A motor needs its warning signs on one side, near the shaft end where people reach in. Each motor has one such label, so 20,000 a year.

It carries a round sign of 16 mm and two triangular ones of 9 mm side. The triangles go above and below the round sign's centreline, each with one side along the label's front edge.

Measure back from the mounting face and out from the side's centreline. The edge at 0 is machined and must stay free for 1 mm. A screw pocket opens 19.2 from the centreline. The painted casting ends at 17; behind it the steel stack lies about 0.3 lower, in a band 32 wide. Another label starts at 39. The surface reaches 80 °C and is wiped with oily rags.

Self-adhesive PET film stands the heat and the wiping, and a steel-rule die cuts any outline at no extra work. So the outline can follow the signs.

The front edge is straight and lies parallel to the mounting face. The two triangles stand along it. From there the sides slope in to a round end of R8.7, which leaves 0.7 round the 16 mm sign. The whole is 24 long and about 31 high.

Half of that height is 15.5, so the label stays clear of the screw pocket at 19.2. Starting 1 mm behind the face, it ends at 25, well before the next label.

Only the round end passes the joint between casting and stack. The film is 0.1 thick and can follow the small step there. The two front corners are rounded with R2, since sharp ones lift first.

The part in CadQuery (millimetres):

```python
"""Warning label."""

from math import cos, radians, sin
import cadquery as cq

LABEL_T = 0.1
LABEL_R = 2
WARNING_L = 24
WARNING_H = 32
WARNING_R = 8.7


def turned(point, degrees):
    a = radians(degrees)
    return point[0] * cos(a) - point[1] * sin(a), point[0] * sin(a) + point[1] * cos(a)


def warning_corners():
    """(x, y, radius): a round field and two triangles; x = 0 is the straight edge."""
    neck, corner = 70, WARNING_R / cos(radians(27.5))
    round_field = [(*turned((WARNING_R, 0), neck), 0), *((*turned((corner, 0), neck + 55 * k + 27.5), WARNING_R - 0.2) for k in (0, 1))]
    side = [(0, WARNING_H / 2 + 1.5, LABEL_R), *((x + WARNING_R - WARNING_L, y, r) for x, y, r in round_field)]
    return [*side, *((x, -y, r) for x, y, r in reversed(side))]


label = cq.Workplane("XY").polyline([(x, y) for x, y, r in warning_corners()]).close().extrude(LABEL_T)
for x, y, r in warning_corners():
    if r:
        label = label.edges("|Z").edges(cq.selectors.NearestToPointSelector((x, y, LABEL_T / 2))).fillet(r)

result = label
```
